Two light curtain bars, 30 mm square and 0.5 kg each, stand at the front posts of a machine. One design of holder should serve both, two per bar, 48 a year. The posts have a T-slot for M6 on the centreline of every face, and the bars have pairs of M4 threads, 20 mm apart in height.

Left post, holder on its front face: the bar's mounting face is 12 mm beside the slot's centreline and square to the post's face; the threads lie 11 mm in front of that face, and the bar reaches 33 mm in front of it.

Right post, holder on its inner side face: the bar's mounting face is 25.5 mm forward of the slot's centreline, again square to the post's face, and the threads lie 11 mm out from it.

Someone will knock a bar; allow 100 N per holder.

Both cases are the same right angle: one leg on the post, one on the bar. Only the distance from the corner to the T-slot changes, 12 or 25.5 mm. So the long leg, 36 mm, gets a slot 6.6 mm wide whose end centres are exactly those two distances. One part then fits both posts.

The short leg is 18 mm, with two 4.5 mm holes 20 mm apart and 11 mm from the post's face. The holder is 40 mm high, which leaves metal beyond both holes.

I cut it by laser from 2 mm S355MC steel and bend it once. On the left post a sideways knock of 100 N on the bar's front, 33 mm from the post, gives 3.3 N m; on a section of 40 x 2² / 6 = 26.7 mm³ that is about 124 MPa. On the right post a knock that pulls the bar away from the post's side face is worse: the bar's front lies 25.5 + 30 = 55.5 mm from the M6 screw, which gives 5.55 N m, and beside the slot only 33.4 x 2² / 6 = 22.3 mm³ is left, so about 249 MPa. S355MC yields at 355 MPa or more, so the holder springs back. That knock rules out soft DC01 of 1.9 mm: it would see about 276 MPa and can yield from 140, so it could bend under the 100 N that it must take. After a harder knock the curtain must still be realigned. Tumbling rounds the edges and powder coat keeps off rust.

The model, in build123d:

```python
"""Curtain holder."""

from typing import NamedTuple
from build123d import *

NX = (-1, 0, 0)
LOW = (Align.CENTER, Align.CENTER, Align.MIN)
BOTH = (-1, 1)
CLEAR = {3: 3.4, 4: 4.5, 5: 5.5, 6: 6.6, 8: 9, 12: 13.5}  # ISO 273 medium
DOWEL_SLOT_PLAY, DOWEL_SLOT_TRAVEL = 0.03, 2  # across the slot and along it


class Holes(NamedTuple):
    """Like holes: where they start, the way they run, diameter and depth."""

    points: list
    along: tuple
    d: float
    depth: float
    pitch: float = 0  # tapped
    drilled: float = 0  # depth of a blind hole's drill
    flat: bool = False  # its floor is flat
    seat: tuple = None  # counterbore: diameter, depth
    sink: float = 0  # countersink diameter
    reamed: bool = False
    slotted: bool = False  # the second is a slot that points at the first


def plain(points, along, d, depth, seat=None):
    return Holes(points, along, d, depth, seat=seat)


def moved(point, way, distance):
    return tuple(p + w * distance for p, w in zip(point, way))


# The sheet is S355MC; soft DC01 could bend when the bar is knocked
HOLDER_T, HOLDER_H, HOLDER_LEGS, HOLDER_SLOT, HOLDER_SCREWS = 2, 40, (36, 18), (12, 25.5), (11, 10)


def cut_holes(groups):
    """Drills, counterbores, countersinks, reams and taps the piece that is being built."""
    for holes in groups.values() if isinstance(groups, dict) else groups:
        def spots(depth=0):
            return Locations(*[Plane(moved(p, holes.along, depth), z_dir=holes.along) for p in round_ones(holes)])

        if holes.slotted:
            extrude(dowel_slot(holes), holes.depth, dir=holes.along, mode=Mode.SUBTRACT)
        with spots():
            Cylinder(holes.d / 2, holes.depth, align=LOW, mode=Mode.SUBTRACT)
            if holes.seat:
                Cylinder(holes.seat[0] / 2, holes.seat[1], align=LOW, mode=Mode.SUBTRACT)
            if holes.sink:
                Cone(holes.sink / 2, holes.d / 2, (holes.sink - holes.d) / 2, align=LOW, mode=Mode.SUBTRACT)
            if holes.drilled > holes.depth:
                Cylinder(drill_size(holes) / 2, holes.drilled, align=LOW, mode=Mode.SUBTRACT)
        if holes.drilled and not holes.flat:
            with spots(holes.drilled):
                Cone(drill_size(holes) / 2, 0, 0.3 * drill_size(holes), align=LOW, mode=Mode.SUBTRACT)


def round_ones(holes):
    return holes.points[:1] if holes.slotted else holes.points


def dowel_slot(holes):
    hole, middle = (Vector(p) for p in holes.points)
    with BuildSketch(Plane(middle, x_dir=hole - middle, z_dir=holes.along)) as slot:
        SlotCenterToCenter(DOWEL_SLOT_TRAVEL, holes.d + DOWEL_SLOT_PLAY)
    return slot.sketch


def drill_size(holes):
    return round(holes.d - holes.pitch + 0.001, 1) if holes.pitch else holes.d - 0.2 * holes.reamed


def folded(plane, points, t):
    """The section of a sheet along its middle line, bent to an inside radius of one thickness."""
    with BuildSketch(plane) as section:
        with BuildLine():
            FilletPolyline(*points, radius=1.5 * t)
        trace(line_width=t)
    return section.sketch


HOLDER_LINE = [(HOLDER_LEGS[0], HOLDER_T / 2), (HOLDER_T / 2, HOLDER_T / 2), (HOLDER_T / 2, HOLDER_LEGS[1])]
HOLDER_HOLES = {"bar": plain([(HOLDER_T, HOLDER_SCREWS[0], s * HOLDER_SCREWS[1]) for s in BOTH], NX, CLEAR[4], HOLDER_T)}

with BuildPart() as holder:
    extrude(folded(Plane.XY, HOLDER_LINE, HOLDER_T), HOLDER_H / 2, both=True)
    with BuildSketch(Plane.XZ):
        with Locations((sum(HOLDER_SLOT) / 2, 0)):
            SlotCenterToCenter(HOLDER_SLOT[1] - HOLDER_SLOT[0], CLEAR[6])
    extrude(amount=-HOLDER_T, mode=Mode.SUBTRACT)
    cut_holes(HOLDER_HOLES)

result = holder.part
```
